A floor robot's bumper has a hard, glossy window band round its front, and it meets chair legs and skirting at 0.3 m/s many times a day. Please design the buffer that takes those touches, so that neither the band nor the furniture gets marked.

Heights are from the floor, angles from straight ahead. The band's outer face has a radius of 159.5 mm at 20.5 mm height and leans inward by 0.5 mm over the next 48.5 mm. It runs 85 degrees to each side. Infrared sensors look out through it above 35 mm, so nothing may cover it there. Below 20.5 mm another moulding begins. The buffer may stand at most 3 mm proud of the band. It gets dust, floor cleaner and sunlight through windows. 60,000 a year.

The buffer has to be the first thing that touches, stay below the sensors' view and follow a curve of nearly half a circle. I place it from 23.5 to 30 mm above the floor, which leaves 5 mm to the sensors' zone and 3 mm to the moulding below.

It stands 1.6 mm proud of the band behind it. Both outer edges are rounded with 1.5 mm, so that it slides along a chair leg and has no lip to peel at. The inner face leans with the band, and the strip is glued over its whole height of 6.5 mm.

It covers 83 degrees to each side and stops 2 degrees short of the band's ends, so its ends are backed by the band too.

The material is NBR, which stands floor cleaner; how well it bears sunlight is to be tested. It must be a non-marking compound, filled with silica: the usual carbon black would rub off on pale skirting. Carbon black also shields rubber from light, so the sunlight test has to be done on the silica-filled compound. It is compression-moulded in its curved shape. A straight strip bent round would keep pulling at the glue at its ends.

The model, in build123d:

```python
"""Rubber strip. z is the height above the floor and -y is straight ahead; the band's axis stands at y = -2.5."""

from build123d import *

BODY_R = 158
CROWN = [(152.3, 70.8), (153.8, 71.6), (155.2, 71.6), (157.5, 69)]  # the raised rim of shell and bumper
BUMPER_TRAVEL = 4
BUMPER_Z = 20.5
FLARE = 1.5
BUMPER_R = BODY_R + FLARE
BUFFER_Z, BUFFER_T, BUFFER_ANGLE = (23.5, 30), 1.5, 83


def outline(*corners):
    """A polygon of corners (x, y) or (x, y, radius)."""
    face = Face(Wire.make_polygon([c[:2] for c in corners]))
    for corner in (c for c in corners if c[2:] and c[2]):
        face = face.fillet_2d(corner[2], [face.vertices().sort_by_distance((*corner[:2], 0))[0]])
    return face


def turned(*profile, at=(0, 0), arc=360, middle=-90):
    """The profile of corners (r, z) or (r, z, radius), revolved about an upright axis."""
    with BuildPart() as feature:
        revolve(outline(*profile).moved(Location(Plane.XZ)), Axis.Z, arc)
    return feature.solid().moved(Location((*at[:2], 0), middle - arc / 2))


BUMPER_AT = (0, FLARE - BUMPER_TRAVEL)


def bumper_r(z):
    return BUMPER_R - (BODY_R - CROWN[-1][0]) * (z - BUMPER_Z) / (CROWN[-1][1] - BUMPER_Z)


low, high = BUFFER_Z
with BuildPart() as strip:
    add(turned((bumper_r(low), low), (BUMPER_R + BUFFER_T, low + 0.6, 1.5), (BUMPER_R + BUFFER_T, high - 1, 1.5), (bumper_r(high), high), at=BUMPER_AT, arc=2 * BUFFER_ANGLE))

result = strip.part
```
